- Covers the sound outlet in the sloping strip beside a television's screen.
- Sits in a recess in the cabinet, 0.8 mm deep and 36.2 mm wide. The recess has a square lower end and a sloping top: 501.6 mm long on the edge nearest the screen, 506.6 mm on the other.
- The recess on the other side of the screen is its mirror image, and the same part should fit both.
- Behind it are windows up to 29.5 mm wide, with a ledge of about 3 mm along each side to fix to.
- At least a quarter of the area in front of the windows must be open.
- Living-room use; touched and dusted.
- The press shop must finish it in one die.
- 120,000 a year, two per set.

One part for two mirrored recesses means a flat sheet with no front or back, so it can simply be turned over. I take 5052 aluminium, 0.8 mm thick to fill the recess's depth, so that it stands proud only by its bond and paint. It is perforated and blanked in one stroke. That leaves burrs on one face, and on one side of the screen this face is turned towards fingers and duster. So every sheet is brushed after the die until no hole or edge is sharp, and then painted on both faces. Neither step needs a second die.

The die sets the hole size, since every punch has to stand in it at once. Holes of 3.2 mm at 5.4 mm pitch leave 2.2 mm between them, nearly three sheet thicknesses. Rows are staggered 4.7 mm apart, so the open share is 8.04 / (5.4 x 4.7) = 32%, above the quarter asked for.

Rows of five and six holes alternate. The outermost holes stop 2.7 mm from the long edges, which leaves a plain border over the ledge for bonding. The outline is 0.3 mm smaller than the recess at each side and 0.8 mm at each end, where a long plastic cabinet moves most with warmth.

CAD program (CadQuery, mm):

```python
"""Grille. Flat, so that it is turned over for the left side; brushed free of burrs, then painted on both faces."""

import cadquery as cq

BEZEL_Y = -14
BEZEL_X = 301
BEVEL_Y = -3
BEVEL_X = 359.5
GRILLE_IN, GRILLE_OUT, GRILLE_Z, GRILLE_TOPS, GRILLE_T = 320, 355, 73, (573, 578), 0.8
GRILLE_HOLE, GRILLE_PITCH = 3.2, 5.4  # a third open; coarse, so that one die holds all its punches
BEVEL = cq.Plane((BEZEL_X, BEZEL_Y, 0), (BEVEL_X - BEZEL_X, BEVEL_Y - BEZEL_Y, 0), (BEVEL_Y - BEZEL_Y, BEZEL_X - BEVEL_X, 0))


def grille_outline(sides=0, ends=0):
    """The grille's edge on the right bevel, with room round it."""
    x0, x1 = ((x - BEZEL_X) / BEVEL.xDir.x for x in (GRILLE_IN, GRILLE_OUT))
    return [(x0 - sides, GRILLE_Z - ends), (x1 + sides, GRILLE_Z - ends), (x1 + sides, GRILLE_TOPS[1] + ends), (x0 - sides, GRILLE_TOPS[0] + ends)]


def grille_holes():
    """Staggered rows that keep clear of the grille's edge."""
    (x0, z0), (x1, _), (_, high), (_, low) = grille_outline()
    holes = [((x0 + x1) / 2 + (k + row % 2 / 2) * GRILLE_PITCH, z0 + 4 + row * GRILLE_PITCH * 0.87) for row in range(110) for k in range(-3, 4)]
    return [(x, z) for x, z in holes if x0 + 3.5 < x < x1 - 3.5 and z < low + (high - low) * (x - x0) / (x1 - x0) - 3.5]


grille = (
    cq.Workplane("XY")
    .polyline(grille_outline())
    .close()
    .pushPoints(grille_holes())
    .circle(GRILLE_HOLE / 2)
    .extrude(GRILLE_T)
)

result = grille
```
